A small camera unit clips on beside the phone in a gimbal and follows the speaker. We need its rear body.

Datum: the middle of the front opening, y up, depth measured backward. A trim ring, 16 by 42 mm with round ends, closes the front. Inside go a 1 mm lamp board, 12 mm wide, from y = -19 to 8.4, its face level with the opening, and a 9 mm square camera at y = 13, reaching 18 mm back.

The left side, seen from the front, docks on the phone clamp, facing forward or backward. The clamp has a boss 13.4 by 7 mm and 1.6 mm high, its long side upright, centred 9 mm behind the opening. An 11 by 4 mm contact block sits in the middle, and magnets, 8 mm across and 3 mm thick, at y = ±12. Ours match them.

Keep it under 28 mm deep. Dry use, 50,000 a year.

One deep PC-ABS moulding, open at the front, takes in the lamp board and camera from there. It follows the trim ring's outline and is 24 mm deep, which leaves 6 mm behind the camera for its wires and the back wall. Walls start at 1.5 mm, with 0.6° of draft.

The docking side is about 3 mm thick, so the magnets sit in it with their faces level with its flat. Between them a recess takes the clamp's boss with 0.15 mm all round. The boss then carries the sideways load and the magnets only pull. Recess, magnets and contacts are symmetrical about the dock's centre, so the unit fits either way round. These openings face sideways and need one slide in the mould.

Five ribs rise from the back wall to 1 mm below the opening to hold the lamp board level with it. They stand clear of the camera. Two of them back the board on the docking side, where its edge could otherwise sink 2.5 mm onto the thick wall. They are 1.2 mm thick and stand 1.5 mm out from the inside of that wall, at y = ±6.8, between the contacts and the magnets. The lower one alone would leave the board's corner beside the camera unbacked. The rear edge is rounded 2.5 mm for the fingers that pull it off.

CAD program (CadQuery, mm):

```python
"""Tracker shell."""

import cadquery as cq

BOARD_T = 1
TRACKER_W = 16
TRACKER_H = 42
TRACKER_FRONT = -9
BEZEL_L = 4
TRACKER_L = 28
DOCK_Y, DOCK_BOSS, DOCK_H, CONTACTS = 4, (13.4, 7), 1.6, (11, 4, 3)
DOCK_MAGNETS, MAGNET_D, MAGNET_T = (-12, 12), 8, 3  # like poles outward, so that the tracker docks facing either way


def dock_holes(side):
    """For the contact block and two magnets that carry the tracker."""
    return (
        cq.Workplane(side)
        .slot2D(CONTACTS[0] + 0.1, CONTACTS[1] + 0.1)
        .pushPoints([(x, 0) for x in DOCK_MAGNETS])
        .circle(MAGNET_D / 2 + 0.05)
        .extrude(MAGNET_T + 0.3)
    )


def tracker_outline(inset):
    return (
        cq.Workplane("XY")
        .workplane(invert=True)
        .slot2D(TRACKER_H - 2 * inset, TRACKER_W - 2 * inset, 90)
    )


def tracker_dock():
    """The recess for the jaw's boss, and the seats of contacts and magnets."""
    side = cq.Plane.named("YZ", origin=(-TRACKER_W / 2, 0, TRACKER_FRONT + BEZEL_L - DOCK_Y))
    boss = cq.Sketch().rect(DOCK_BOSS[0] + 0.3, DOCK_BOSS[1] + 0.3).vertices().fillet(2.1)
    recess = cq.Workplane(side).placeSketch(boss).extrude(DOCK_H + 0.1, taper=3)
    return recess.union(dock_holes(side))


depth = TRACKER_L - BEZEL_L
dock_wall = (  # a thicker wall for the dock
    cq.Workplane("XY", origin=(-TRACKER_W / 2, 0, -depth))
    .rect(2 * MAGNET_T, 60)
    .extrude(depth - 3.5, taper=0.6)
)
room = tracker_outline(1.5).extrude(depth - 1.8, taper=0.6).cut(dock_wall)

shell = (
    tracker_outline(0)
    .extrude(depth, taper=0.6)
    .faces("<Z")
    .edges()
    .fillet(2.5)
    .cut(room)
    .cut(tracker_dock())
)
for x, y, w, h in (  # ribs under the board
    (0, -18, 1.2, 4),
    (5.2, 5, 3.4, 1.2),
    (5.2, -8, 3.4, 1.2),
    (-4.5, 6.8, 1.8, 1.2),  # the last two stand against the dock's wall
    (-4.5, -6.8, 1.8, 1.2),
):
    rib = (
        cq.Workplane("XY", origin=(x, y, 1.6 - depth))
        .rect(w + 0.2, h + 0.2)
        .extrude(depth - 1.6 - BOARD_T, taper=0.6)
    )
    shell = shell.union(rib)

result = shell
```
